Please design the pinion on the motor shaft of a small servo. It drives the first reduction, 5 : 1.

Heights run from the motor's front face, in mm. The shaft is ground to 1.5 h6 and ends at 3.4. A bearing boss, Ø4, stands up to 1.0, and a fixed roof lies at 3.6. Round the shaft there is a bore of 4.0, open on the side of the wheel. The wheel is plain nylon: 50 teeth, module 0.3, 20° pressure angle, profile shift −0.4, face from 2.15 to 3.15, on an axis 9.0 away.

The motor stalls at 2.1 mN·m on a full battery and reverses constantly; unloaded it reaches about 18,000 rpm. The pinion must not slip on the shaft. Yearly need: 200,000.

Ratio and centres leave ten teeth: 2 × 9.0 / 0.3 − 50 = 10. With so few, a standard tooth would be undercut, and the root would leave under 0.4 mm round the shaft. A profile shift of +0.4 matches the wheel's −0.4, nearly removes the undercut and brings the wall to 0.5 mm. The tips are 3.78 across, inside the 4.0 bore.

That thin wall has to keep a press fit for life, so the pinion is brass, turned from bar, reamed and hobbed. The bore is 1.48, nominally 0.02 tight on the shaft, with a 0.1 chamfer at the end that goes on first.

Tooth load is small, 2.1 / 1.5 = 1.4 N, and the mesh uses only 1 mm of face. The length of 2.2 is there for grip; it fills the space between boss and roof with 0.2 mm clear at each end.

CAD program (build123d, mm):

```python
"""Motor pinion. z = 0 is its lower end, which goes on first and sits 1.2 above the motor's front face."""

import math
from collections import namedtuple
from functools import cache
from build123d import *

LEAD_IN = 0.2
Stage = namedtuple("Stage", "module pinion wheel centres shift pinion_tip wheel_tip face backlash")  # the pinion's shift, the wheel's face
STAGES = [
    Stage(0.3, 10, 50, 9, 0.4, 3.78, 15.36, 1, 0.06),  # module 0.25 is usual in this stage, but the finest hob is 0.3
    Stage(0.3, 10, 50, 9, 0.35, 3.76, 15.36, 1.4, 0.06),
    Stage(0.4, 9, 35, 9, 0.55, 4.72, 14.76, 2.7, 0.04),
    Stage(0.45, 13, 36, 11.2, 0.4, 7.12, 16.96, 4.1, 0.04),
]
PRESSURE_ANGLE, ROOT_ROUND = 20, 0.25
PINION_L = 2.2
PINION_BORE = 1.48
PINION_CHAMFER = 0.1


def level(z):
    return Plane.XY.offset(z)


def polar(r, degrees):
    return (r * math.cos(math.radians(degrees)), r * math.sin(math.radians(degrees)))


def turned(*profile):
    """A solid of revolution about z from (diameter, z) corners."""
    with BuildPart() as solid:
        with BuildSketch(Plane.XZ):
            with BuildLine():
                Polyline(*[(d / 2, z) for d, z in profile], close=True)
            make_face()
        revolve(axis=Axis.Z)
    return solid.part


def core_pin(d, mouth, end, lead_in=LEAD_IN, draft=0.0):
    """A round hole along z, d across at its end, with a chamfer at its mouth."""
    way = math.copysign(1, end - mouth)
    wide = d + 2 * draft * abs(end - mouth)
    return turned((0, mouth), (wide + 2 * lead_in, mouth), (wide, mouth + way * lead_in), (d, end), (0, end))


def teeth(z, module, count, shift, tip_d, backlash, first):
    """An involute spur gear in plan, with a tooth at the angle first."""
    alpha = math.radians(PRESSURE_ANGLE)
    pitch_r = module * count / 2
    base_r, tip_r, root_r = pitch_r * math.cos(alpha), tip_d / 2, pitch_r - module * (1.25 - shift)
    thickness = module * (math.pi / 2 + 2 * shift * math.tan(alpha)) - backlash

    def half(r):
        roll = math.acos(min(1, base_r / r))
        return math.degrees(thickness / (2 * pitch_r) + math.tan(alpha) - alpha - math.tan(roll) + roll)

    foot_r = root_r + ROOT_ROUND * module
    start_r = max(base_r, foot_r)
    radii = [start_r + (tip_r - start_r) * (k / 4) ** 1.5 for k in range(5)]
    with BuildLine() as tooth:
        for side in (-1, 1):
            Spline(*[polar(r, side * half(r)) for r in radii])
            if foot_r < base_r:
                Line(polar(foot_r, side * half(base_r)), polar(base_r, side * half(base_r)))
        RadiusArc(polar(tip_r, -half(tip_r)), polar(tip_r, half(tip_r)), -tip_r)
        ThreePointArc(polar(foot_r, half(start_r)), polar(root_r, 180 / count), polar(foot_r, 360 / count - half(start_r)))
    with BuildSketch(level(z)) as plan:
        make_face([edge.rotate(Axis.Z, first + k * 360 / count) for k in range(count) for edge in tooth.edges()])
    return plan.sketch


def pinion_teeth(stage, z, toward):
    """A stage's pinion, with a tooth toward its wheel."""
    return teeth(z, stage.module, stage.pinion, stage.shift, stage.pinion_tip, stage.backlash / 2, toward)


@cache
def make_motor_pinion():
    with BuildPart() as pinion:
        extrude(pinion_teeth(STAGES[0], 0, 0), PINION_L)
        add(core_pin(PINION_BORE, 0, PINION_L, PINION_CHAMFER), mode=Mode.SUBTRACT)
    return pinion.part


result = make_motor_pinion()
```
